On the left of an exoskeleton's pelvis, one part joins the leg's hinge fork to a slide bar behind the wearer, and carries a battery under a cover. Positions are (rearward, up) from the hip hinge, in mm.
- Fork, on the outer face: 60 wide, up to height 86; M6 threads at (±20, 54) and (±20, 79), 5 mm dowels at (±20, 66.5).
- Slide bar, on the inner face: its end is 14 × 69.9, centred at (132, 116), with M6 threads 9 and 27 above and below centre and 6 mm dowels 18 above and below.
- Cover, on the outer face: spans −40 to 76 and 38 to 212; M3 threads at (−34, 96), (70, 140), (38, 204) and (−2, 204).
- Battery pad, glued to the outer face: foam, 76 long and 18 high, centred at (18, 121).
- Leg's stop, on the outer face: the hip arm's tongue, 36 wide, stands between the fork's cheeks and strikes the plate at height 33 when the leg is spread by 10°.
- Fork and cover screws come from inside, where the wearer's hip lies.
- Loads: 180 Nm about the fore-and-aft axis, or 260 Nm with the hip set 80 further out on the slide bar; 110 Nm about the hinge-to-hinge axis.
- Yearly need: 30.

The load enters low at the fork and leaves to the rear at the bar, so the arm between them twists. With 10 mm of thickness and 70 of height, 1.1 × 3 × 180,000 / (70 × 10²) = 85 MPa of shear, or about 147 MPa equivalent; the 1.1 is for a strip only seven times as wide as it is thick. With the hip set 80 further out, 260 Nm makes that 123 MPa, or about 212 MPa equivalent, still under half of 7075's yield. I use 7075 for its margin, and mill the outline from plate of its own thickness.

The lower edge slopes from the fork up to the bar, and the plate stays solid along that way. Above it, behind the battery, a pocket 7.5 deep leaves a 2.5 mm floor.

The 110 Nm turns the joint at the bar in its own plane. The two 6 mm dowels, 36 apart, take it with 3.1 kN each, so the M6 screws stay free of it. What they hold is the other moment, which pries the joint open over its height of 69.9: to keep it shut at 260 Nm, each needs 6 × 260,000 / (69.9 × 4) = 5.6 kN of preload, and tightening to 10 Nm gives an M6 about 8 kN. Fork and cover screws are countersunk from the inner face, which stays flush against the hip. All holes are drilled on the same mill, and the dowel holes are then reamed to 5.02 and 6.02, as a drill alone would leave the dowels loose.

The part in build123d (millimetres):

```python
"""Left side plate."""

import functools
import math
from build123d import *

CLEAR = {3: 3.4, 4: 4.5, 5: 5.5, 6: 6.6, 8: 9.0}
SINK = 2.24  # ISO 10642 head, in diameters
LEAD_IN = 0.5
DOWEL_D = 5
SIDE_T = 10
FORK_W = 60
SIDE_FOOT = 27
FORK_SCREWS, FORK_DOWELS = [(y, z) for y in (-20, 20) for z in (54, 79)], [(-20, 66.5), (20, 66.5)]
POD_FRONT = -40
POD_BACK = 76
POD_BOTTOM = 38
POD_TOP = 212
POD_Y = (POD_FRONT + POD_BACK) / 2
POD_SCREWS = [(POD_FRONT + 6, 96), (POD_BACK - 6, 140), (POD_Y + 20, 204), (POD_Y - 20, 204)]  # none in the side plate's loaded edge
BACK_Y = 114
BACK_T = 15
RAIL_Z = 116
RAIL_H = 70
RAIL_T = 14
RAIL_SUNK = 4
RAIL_Y = BACK_Y + BACK_T - RAIL_SUNK
CORNER_SCREWS = (-27, -9, 9, 27)
CORNER_DOWELS = (-18, 18)
CORNER_DOWEL = (6, 20)
UP = (Align.CENTER, Align.CENTER, Align.MIN)


def outline(corners):
    """A polygon; a third number rounds that corner."""
    with BuildSketch() as sketch:
        Polygon(*[c[:2] for c in corners], align=None)
        for corner in corners:
            if len(corner) > 2:
                fillet(sketch.vertices().sort_by_distance((*corner[:2], 0))[0], corner[2])
    return sketch.sketch


def slab(sketch, z0, z1, mode=Mode.ADD, on=Plane.XY):
    extrude(on.offset(z0) * sketch, z1 - z0, dir=on.z_dir, mode=mode)


def pocket(sketch, z0, z1, on=Plane.XY):
    slab(sketch, z0, z1, Mode.SUBTRACT, on)


def post(spots, d, z0, z1, mode=Mode.ADD, on=Plane.XY):
    with Locations([on.location * Pos(*spot, min(z0, z1)) for spot in spots]):
        Cylinder(d / 2, abs(z1 - z0), align=UP, mode=mode)


def bore(spots, d, z0, z1, on=Plane.XY):
    post(spots, d, z0, z1, Mode.SUBTRACT, on)


def sink(spots, d, z, way, depth=LEAD_IN, on=Plane.XY):
    """A 90 degree mouth on holes of d in the face at z, which looks along way."""
    with Locations([on.location * Pos(*spot, z) * Rot(90 + 90 * way, 0, 0) for spot in spots]):
        Cone(d / 2 + depth, d / 2, depth, align=UP, mode=Mode.SUBTRACT)


def countersunk(spots, m, z, far, on=Plane.XY):
    """Clearance holes from z to far, for ISO 10642 heads flush at z."""
    bore(spots, CLEAR[m], z, far, on)
    sink(spots, CLEAR[m], z, math.copysign(1, z - far), (SINK * m - CLEAR[m]) / 2, on)


FIT = 0.02
RAIL_SCREWS = [(RAIL_Y + RAIL_T / 2, RAIL_Z + z) for z in CORNER_SCREWS]
RAIL_DOWELS = [(RAIL_Y + RAIL_T / 2, RAIL_Z + z) for z in CORNER_DOWELS]


@functools.cache
def make_left_side_plate():
    """Joins the width bar to the hinge fork, and carries a battery. It is solid along the straight way between the two: one leg's stance gives 147 MPa there, 212 with the hips set wide."""
    front, back, rail = POD_FRONT + 0.5, POD_BACK - 0.5, (RAIL_Z - RAIL_H / 2, RAIL_Z + RAIL_H / 2)
    shape = outline([(front, SIDE_FOOT, 12), (FORK_W / 2, SIDE_FOOT, 8), (FORK_W / 2 + 12, POD_BOTTOM + 0.5, 8), (back - 4, POD_BOTTOM + 0.5, 20), (BACK_Y, rail[0], 20), (RAIL_Y + RAIL_T + 1, rail[0], 3), (RAIL_Y + RAIL_T + 1, rail[1], 3),
                     (back, rail[1], 8), (back, POD_TOP - 0.5, 48), (front, POD_TOP - 0.5, 48)])
    with BuildPart() as plate:
        slab(shape, 0, SIDE_T, on=Plane.YZ)
        # a pocket behind the battery, off the load's way
        pocket(outline([(-34, 130, 7), (45, 130, 20), (70, 155, 8), (70, 199, 30), (-34, 199, 30)]), 2.5, SIDE_T, Plane.YZ)
        bore(RAIL_SCREWS, CLEAR[6], 0, SIDE_T, Plane.YZ)
        bore(RAIL_DOWELS, CORNER_DOWEL[0] + FIT, 0, SIDE_T, Plane.YZ)
        sink(RAIL_DOWELS, CORNER_DOWEL[0] + FIT, 0, -1, on=Plane.YZ)
        bore(FORK_DOWELS, DOWEL_D + FIT, 0, SIDE_T, Plane.YZ)
        sink(FORK_DOWELS, DOWEL_D + FIT, SIDE_T, 1, on=Plane.YZ)
        countersunk(FORK_SCREWS, 6, 0, SIDE_T, Plane.YZ)
        countersunk(POD_SCREWS, 3, 0, SIDE_T, Plane.YZ)
    return plate.part


result = make_left_side_plate()
```
